A pool ladder's leg, a 43 mm steel tube with only 1.2 mm of wall, stands upright in a nylon deck anchor. Your piece clamps it there and must not dent it.

Zero is the anchor's top, at the tube's clamped axis. The piece works in a pocket between depths 19 and 73. The pocket's back is 17 mm wide with 4 mm corners, and its sides open 15° each toward the tube. The back lies 41 mm from the axis at zero depth and leans out 7° downward. An M6 stainless screw, upright and 32 mm from the axis, hangs from above and ends at depth 54; it pulls up to 3.3 kN. Its slot lets it shift 1.2 mm toward the tube and 1.6 mm away.

Pulled up, the piece must grip, with about 1 mm of take-up in hand. Let down, it must clear the tube by 1 mm. A tube coming in from above has to push it back when slack. It sits in chlorinated water. We need 20,000 a year.

I make this a wedge that slides on the pocket's sloping back. It is 31 mm high with its top at depth 29 when it meets the tube. That leaves 10 mm of rise, or 10 × tan 7° = 1.2 mm of take-up, and 13 mm of drop, which backs it off 1.6 mm. At 3.3 kN and friction of 0.2 it presses with about 6 kN, so the front is hollowed to the tube's radius and wraps about 80° of it. Friction also holds the wedge there once the screw is slack: to let it down, back the screw out 13 turns and tap its head.

The back is 16.4 mm wide, 0.6 mm less than the pocket, which keeps the wedge from turning with the screw. The M6 thread takes the upper 14 mm; below it the hole opens to 6.6 mm. A 2 mm lead-in at the top lets the incoming tube push the wedge back.

It is hot-forged brass, CW617N, with 3° of draft and 1.5 mm edges, drilled and tapped in a jig. Brass doesn't seize on a stainless screw; its life in chlorinated water needs testing.

CAD program (CadQuery, mm):

```python
"""Wedge.

Zero is the anchor's top, on the axis of its 44 mm bore; z is up, y runs toward the pocket's back.
The clamped rail, which is the leg's tube, has its axis at y = -0.5.
"""

from math import radians, tan
import cadquery as cq

TUBE_D = 43
SOCKET_D, SOCKET_H = 52, 76  # the deck anchor's diameter and height
SLOPE, SPREAD = 7, 15  # degrees: the back leans out downward, the sides open toward the bore
BORE_D = 44
POCKET_W, POCKET_Y, POCKET_L, POCKET_R = 17, 40.5, 44, 4
WEDGE_H, WEDGE_DEPTH, WEDGE_FRONT, WEDGE_PLAY = 31, 29, 15.5, 0.6
WEDGE_DRAFT, WEDGE_R = 3, 1.5
LEAD_W, LEAD_H = 2, 3  # the rail pushes a slack wedge back
SCREW_Y, SCREW_HOLE, THREAD_L = 31.5, 6.6, 14  # M6, tightened to 1.5 N m
TUBE_R = TUBE_D / 2
SHIFT = (BORE_D - TUBE_D) / 2  # the clamped rail stands so far off the bore's axis
RUN = tan(radians(SLOPE))
DOWNHILL = cq.Vector(0, RUN, -1)  # along the slope, for each mm of depth


def flared(width, back, length, radius):
    """The wedge's plan: so wide at its back, and wider toward the bore."""
    front = width / 2 + length * tan(radians(SPREAD))
    points = [(-front, back - length), (front, back - length), (width / 2, back), (-width / 2, back)]
    outline = cq.Wire.makePolygon([cq.Vector(x, y, 0) for x, y in points], close=True)
    plan = cq.Face.makeFromWires(outline)
    return plan.fillet2D(radius, cq.Workplane(obj=plan).vertices(">Y").vals())


def rail_room():
    """The rail's side of the wedge, with a lead-in at the top."""
    return (
        cq.Workplane("XZ", origin=(0, -SHIFT, -WEDGE_DEPTH))
        .polyline([
            (0, -SOCKET_H),
            (TUBE_R, -SOCKET_H),
            (TUBE_R, -LEAD_H),
            (TUBE_R + LEAD_W, 0),
            (TUBE_R + LEAD_W, SOCKET_H),
            (0, SOCKET_H),
        ])
        .close()
        .revolve()
    )


def wedge_forging():
    """Sloped behind like its pocket; the hollow front wraps 80 degrees of the rail, so that it doesn't dent it."""
    plan = flared(POCKET_W - WEDGE_PLAY, POCKET_Y, POCKET_L, POCKET_R)
    drafted = (
        cq.Workplane("ZX", origin=(0, WEDGE_FRONT, -WEDGE_DEPTH - WEDGE_H / 2))
        .rect(WEDGE_H, SOCKET_D)
        .extrude(POCKET_Y, taper=WEDGE_DRAFT)
    )
    return (
        cq.Workplane(obj=cq.Solid.extrudeLinear(plan, DOWNHILL * SOCKET_H))
        .intersect(drafted)
        .faces(">Z or <Z")
        .edges("not <Y")
        .fillet(WEDGE_R)
        .cut(rail_room())
    )


screw_plane = cq.Workplane("XY", origin=(0, SCREW_Y, -WEDGE_DEPTH - THREAD_L))
thread = screw_plane.circle(6 / 2).extrude(WEDGE_H / 2, both=True)
clearance = screw_plane.circle(SCREW_HOLE / 2).extrude(-WEDGE_H)

result = wedge_forging().cut(thread).cut(clearance)
```
